Job: the toothed pulley on the motor that rolls a robot's forearm. It drives a 36-tooth pulley at 1.5:1 through a 9 mm wide HTD belt of 5 mm pitch.

All distances are from the motor's flange face, along the shaft:
- shaft 14 mm in diameter, step at 4 mm, end at 30 mm;
- 5 × 5 key from 11 to 27 mm;
- M5 thread in the end, with a 20 mm washer that clamps the pulley against the step;
- belt from 20 to 29 mm. The driven pulley has a flange at 30 mm that stops the belt on that side; nothing stops it toward the motor yet.

The motor is fitted with the pulley already on, through a round opening of 50 mm. Peak torque is 1.7 N·m, reversing, at up to 2,150 rpm, in a dry, closed housing. Quantity: 300 a year.

The ratio gives 36 / 1.5 = 24 teeth. At that size the belt pulls with only 1.7 / 0.0191 = 89 N, so aluminium 6061-T6 is strong enough and adds little inertia to the motor.

The belt needs a guide on the motor side. I put a 44 mm flange there with its face at 19 mm, which leaves 11 mm between it and the driven pulley's flange for a 9 mm belt. The other end stays open, so the belt slides on. The flange passes the 50 mm opening with 3 mm all round.

A 26 mm hub fills the distance from the step to the flange. The toothed part is 11.5 mm wide and ends at 30.5 mm, half a millimetre beyond the shaft, so the washer presses on the pulley.

The blank is turned in one piece with its flange. The 24 grooves are milled in from the open end, and the keyway is broached through the whole length.

The part in build123d (millimetres):

```python
"""Roll motor pulley.

z = 0 is the belt side of its flange, 19 mm from the motor's flange face; +z points away from the motor.
"""

import math
from typing import NamedTuple
from build123d import *

LEAD_IN = 0.5
KEYWAY = {3: (1.8, 1.4), 5: (3, 2.3), 6: (3.5, 2.8)}  # DIN 6885: depth in the shaft, in the hub


class Servo(NamedTuple):
    """Flange face on z = 0, shaft toward -z, sockets toward +x."""
    frame: float
    length: float
    flange: float
    pilot: float
    pilot_h: float
    circle: float
    bolt: int
    shaft: float
    shaft_l: float
    shoulder: float
    key: int
    key_l: float
    end_screw: int
    cap: float
    cap_h: float
    socket: float
    encoder_socket: float
    grams: float


SERVO_60 = Servo(60, 92, 7, 50, 3, 70, 5, 14, 30, 4, 5, 16, 5, 52, 18, 15, 12, 1600)
BELT_PITCH = 5
PITCH_LINE = 0.57
GROOVE_W = 3.2
GROOVE_DEPTH = 2.2
ROLL_TEETH = (24, 36)


def polar(r, angle):
    return r * math.cos(math.radians(angle)), r * math.sin(math.radians(angle))


def hull(circles):
    """The face inside a band drawn tight round circles (x, y, r), which are listed anticlockwise."""
    if len(circles) == 1:
        return Face(Wire.make_circle(circles[0][2], Plane((*circles[0][:2], 0))))
    after = [*circles[1:], circles[0]]
    normals = [math.degrees(math.atan2(b[1] - a[1], b[0] - a[0]) - math.acos((a[2] - b[2]) / math.dist(a[:2], b[:2]))) for a, b in zip(circles, after)]
    on = lambda c, angle: Vector(c[:2]) + Vector(polar(c[2], angle))
    edges = []
    for k, (a, b) in enumerate(zip(circles, after)):
        come, go = normals[k - 1], normals[k]
        edges += [Edge.make_three_point_arc(on(a, come), on(a, come + (go - come) % 360 / 2), on(a, go)), Edge.make_line(on(a, go), on(b, go))]
    return Face(Wire(edges))


def turned(profile, on=Plane.XY, blend=0):
    """A profile of (radius, height) revolved about the plane's normal; blend rounds its corners."""
    with BuildPart() as part:
        with BuildSketch(Plane(on.origin, x_dir=on.x_dir, z_dir=-on.y_dir)) as sketch:
            with BuildLine():
                Polyline(*[p for k, p in enumerate(profile) if p != profile[k - 1]], close=True)
            make_face()
            if blend:
                fillet(sketch.vertices().filter_by(lambda v: v.X > 0), blend)
        revolve(axis=Axis(on.origin, on.z_dir))
    return part.part


def keyway(bore, key, z0, z1):
    """The slot in a hub, toward +x."""
    return Solid.make_box(bore / 2 + KEYWAY[key][1], key, z1 - z0, Plane((0, -key / 2, z0)))


def bored(bore, z0, z1):
    """The bore that closes a profile, from z1 back to z0, with a lead-in at both ends."""
    return [(bore / 2 + LEAD_IN, z1), (bore / 2, z1 - LEAD_IN), (bore / 2, z0 + LEAD_IN), (bore / 2 + LEAD_IN, z0)]


def tip_radius(teeth):
    return teeth * BELT_PITCH / math.tau - PITCH_LINE


def grooves(teeth):
    floor = tip_radius(teeth) - GROOVE_DEPTH + GROOVE_W / 2
    return [Rot(Z=360 * k / teeth) * hull([(floor, 0, GROOVE_W / 2), (floor + 4, 0, GROOVE_W / 2)]) for k in range(teeth)]


def flange_radius(teeth):
    return round(tip_radius(teeth) + 3)


def toothed(teeth, width):
    """The part of a pulley's profile from the back of its flange to the end of its teeth."""
    r = tip_radius(teeth)
    return [(flange_radius(teeth), -1.5), (flange_radius(teeth), 0), (r, 0), (r, width - LEAD_IN), (r - LEAD_IN, width)]


PULLEY_W = 11.5
ROLL_HUB = 15
ROLL_MOTOR_PULLEY = [(13, -ROLL_HUB), (13, -1.5), *toothed(ROLL_TEETH[0], PULLEY_W), *bored(SERVO_60.shaft, -ROLL_HUB, PULLEY_W)]

with BuildPart() as part:
    add(turned(ROLL_MOTOR_PULLEY))
    extrude(grooves(ROLL_TEETH[0]), PULLEY_W, mode=Mode.SUBTRACT)
    add(keyway(SERVO_60.shaft, SERVO_60.key, -ROLL_HUB, PULLEY_W), mode=Mode.SUBTRACT)

result = part.part
```
